- Joins a vacuum valve's housing to the underside of a chamber's baseplate, and seals there.
- Datum: the baseplate's flat underside, and the axis of its 150 mm port.
- The plate has eight M6 threads, 9.5 mm deep, on a 191 mm circle, the first at 22.5°. Screws are M6 × 20 with 10 mm heads.
- Seal: an O-ring of 158 mm bore and 4 mm cord.
- The housing tube, 177.8 mm outside with a 2 mm wall, is welded on; its end lies 12 mm below the datum.
- A bridge 149.9 mm across is welded into the opening, 1.5 to 11 mm below the datum.
- Other fittings right under the plate begin at radius 106 mm.
- Load: about 1.7 kN to squeeze the O-ring, and 300 N of hanging weight.
- 2e-7 mbar inside; 100 a year.

The tube's end fixes the thickness at 12 mm, and an M6 × 20 screw then has 8 mm left for the baseplate's thread. The eight screws share 2,000 N, 250 N each.

The outside diameter is 203 mm. It holds the 10 mm screw heads and stays inside radius 106. On their inner side the heads clear the tube by 1.6 mm, or 1.3 mm when a screw sits to one side of its 6.6 mm hole. The tube's outside weld lies in that gap, and a 2 mm fillet would keep the heads off the flange. So the seam is fused without filler, and at the eight holes any bead that stands more than 1 mm from the tube is dressed back before the screws go in.

The O-ring's groove is 3.1 mm deep, a squeeze of 22%, and 5.3 mm wide, so that the cord fills about three quarters of it. Its inner wall is 158 mm across, where the vacuum draws the ring against it. The bore matches the 150 mm port.

Underneath, a spigot of 173.4 × 1.5 mm centres the tube for welding. I choose 304 stainless because it welds well and gives off little gas. The blank is cut from plate and turned, since every sealing face is round; then the holes are drilled.

The part in CadQuery (millimetres):

```python
"""Housing flange."""

import cadquery as cq

CLEAR = {2: 2.4, 3: 3.4, 4: 4.5, 5: 5.5, 6: 6.6, 8: 9, 10: 11}
PORT_D = 150
WIDE_SEAL_GAP = 3.1
WIDE_GROOVE = 5.3
DISC_SEAL = 158
HOUSING_D = 177.8
HOUSING_WALL = 2
HOUSING_FLANGE_D, HOUSING_FLANGE_T, HOUSING_CIRCLE = 203, 12, 191
HOUSING_SPIGOT = HOUSING_D - 2 * HOUSING_WALL - 0.4

flange = cq.Workplane("XY").circle(HOUSING_FLANGE_D / 2).circle(PORT_D / 2).extrude(-HOUSING_FLANGE_T)
spigot = (
    cq.Workplane("XY", origin=(0, 0, -HOUSING_FLANGE_T))
    .circle(HOUSING_SPIGOT / 2)
    .circle(PORT_D / 2)
    .extrude(-1.5)
)
groove = (
    cq.Workplane("XY")
    .circle(DISC_SEAL / 2 + WIDE_GROOVE)
    .circle(DISC_SEAL / 2)
    .extrude(-WIDE_SEAL_GAP)
)
holes = (
    cq.Workplane("XY")
    .polarArray(HOUSING_CIRCLE / 2, 22.5, 360, 8)
    .circle(CLEAR[6] / 2)
    .extrude(-HOUSING_FLANGE_T)
)

result = flange.union(spigot).cut(groove).cut(holes)
```
